The minus leads of a drone's six motor controllers meet on a copper bar. Your part carries that bar on the aluminium deck and keeps the two apart electrically. The system runs at 48 V, with 175 A in steady hover and 620 A for seconds, so the bar gets warm. Twelve a year.

Datum: the deck's upper face at the middle of the bar, x along it, z up, mm. The bar is 74 × 18 × 6 with 3.5 corner radii, and its underside must lie at z 11.

Screw tips stick out under the bar by up to 1.5: M5 at x -30, -16 and -2, M6 at x 15. An M4 × 14 screw comes down through the bar at x 30 to hold it.

Two M4 × 10 screws come up through the 1.5 deck at (-25, -14) and (25, 14). Tightening the cable screws tries to twist the bar on its seat.

It has to insulate, stay hard under a warm bar and hold threads. Phenolic laminate does all three; a softer plastic would creep under the screws and let them loosen. At 12 a year it is simply milled from sheet.

The block is 78 × 38 mm and 12 mm thick. The bar lies in a recess 1 mm deep with 0.2 mm of play a side. The recess takes the twist when someone tightens a lug, so one M4 screw is enough to hold the bar down.

Under each cable screw is a 7 mm well, 4 mm deep below the bar. The tips end in it freely, and 7 mm of laminate still lies between them and the deck.

The three M4 holes are threaded in the laminate itself. The two for the deck stand outside the recess, at y ±14, so those screws can't touch the copper.

CAD program (CadQuery, mm):

```python
"""Bus insulator."""

import cadquery as cq

BUS_PITCH = 14
BUS_W = 18
BUS_BED = 12
BUS_SUNK = 1
INSULATOR_SIZE, INSULATOR_SCREWS = (78, 38, 4), [(-25, -14), (25, 14)]
BUS_STUDS, BUS_FEED, BUS_FIX = [k * BUS_PITCH - 2 for k in (-2, -1, 0)], 15, 30  # each stud serves two controllers
BUS_L, BUS_R = 74, 3.5
BUS_SEAT, BUS_WELL = (BUS_L + 0.4, BUS_W + 0.4, BUS_R), (7, BUS_SUNK + 4)

length, width, radius = INSULATOR_SIZE
seat_length, seat_width, seat_radius = BUS_SEAT
seat = cq.Sketch().rect(seat_length, seat_width).vertices().fillet(seat_radius)

bed = (
    cq.Workplane("XY")
    .box(length, width, BUS_BED, centered=(True, True, False))
    .edges("|Z")
    .fillet(radius)
    .faces(">Z")
    .workplane(origin=(0, 0, BUS_BED))
    .placeSketch(seat)
    .cutBlind(-BUS_SUNK)
    .faces(">Z")
    .workplane(origin=(0, 0, BUS_BED))
    .pushPoints([(x, 0) for x in (*BUS_STUDS, BUS_FEED)])
    .hole(*BUS_WELL)  # room for the screw tips
    .faces(">Z")
    .workplane(origin=(0, 0, BUS_BED))
    .pushPoints([(BUS_FIX, 0), *INSULATOR_SCREWS])
    .hole(4)
)

result = bed
```
